In front of and behind each twin wheel of a slow wagon, a guard has to close the space under the chassis, so that hoses and hands can't reach the top of the tyres. Taking the floor and the wheel's centre as datum, the axle is 140 mm up, the tyres are 280 in diameter and reach 85 to each side, and a drive reaches 335 outboard; the chassis beam above has its underside at 160, from 150 to 250 ahead of the axle, with M12 threads 190 ahead, at 60 inboard and 120 and 300 outboard. The guard should reach down to 110 or lower, stay 15 clear of the tyres and inside the beam's front edge, and take knocks; eight are needed a year.

One bend is enough: a flange under the beam and a skirt hanging from its front edge. It is laser-cut from 6 mm S235 and folded with an 8 mm inside radius.

The skirt is 62 high and ends 98 over the floor. Its face lies 246 ahead of the axle, 4 inside the beam's edge. The flange starts at 162, so its lower corner is √(162² + 14²) − 140 = 22.6 from the tyre.

At the top the guard is 590 long and at the bottom 480, which still covers from 120 inboard to 360 outboard. Its three 13.5 holes sit evenly about its own middle. Left and right, front and back therefore take the same piece, and it unbolts from below for work on the wheel.

The part in CadQuery (millimetres):

```python
"""Wheel guard. Its flange lies under the channel, and its skirt hangs in front of the wheel.

It is drawn upside down: z = 0 is the face against the channel, 160 over the floor, and Z points down to the floor.
y = 0 is 162 ahead of the axle, and x = 0 is 120 outboard of the wheel's centre.
"""

import cadquery as cq

CLEAR = {5: 5.5, 6: 6.6, 8: 9, 12: 13.5, 16: 17.5, 20: 22, 24: 26}  # ISO 273, medium
FLANGE = 100
CHANNEL_T = 12
WHEEL_D, TYRE_ROOM = 280, 10  # the room before and behind each tyre
TROUGH = WHEEL_D + 2 * TYRE_ROOM  # between the backs of the two end channels
WEB_Y = TROUGH / 2 + CHANNEL_T
GUARD_L = 590
GUARD_FOOT = 480
GUARD_H = 62
GUARD_Y = TROUGH / 2 + 96
GUARD_T, GUARD_R, GUARD_BOLT_Y, GUARD_PITCH = 6, 8, TROUGH / 2 + 40, 180

bend = GUARD_R + GUARD_T
depth = GUARD_Y - WEB_Y

guard = (
    cq.Workplane("YZ")
    .lineTo(depth - bend, 0)
    .tangentArcPoint((depth, bend), relative=False)
    .lineTo(depth, GUARD_H)
    .lineTo(depth - GUARD_T, GUARD_H)
    .lineTo(depth - GUARD_T, bend)
    .tangentArcPoint((depth - bend, GUARD_T), relative=False)
    .lineTo(0, GUARD_T)
    .close()
    .extrude(GUARD_L / 2, both=True)
)

for s in (-1, 1):
    corner = (
        cq.Workplane("XZ")
        .polyline([(s * GUARD_L / 2, bend + GUARD_T), (s * GUARD_L / 2, GUARD_H), (s * GUARD_FOOT / 2, GUARD_H)])
        .close()
        .extrude(FLANGE, both=True)
    )
    guard = guard.cut(corner)

holes = (
    cq.Workplane("XY", origin=(0, GUARD_BOLT_Y - WEB_Y, 0))
    .rarray(GUARD_PITCH, 1, 3, 1)
    .circle(CLEAR[12] / 2)
    .extrude(GUARD_T)
)

result = guard.cut(holes)
```
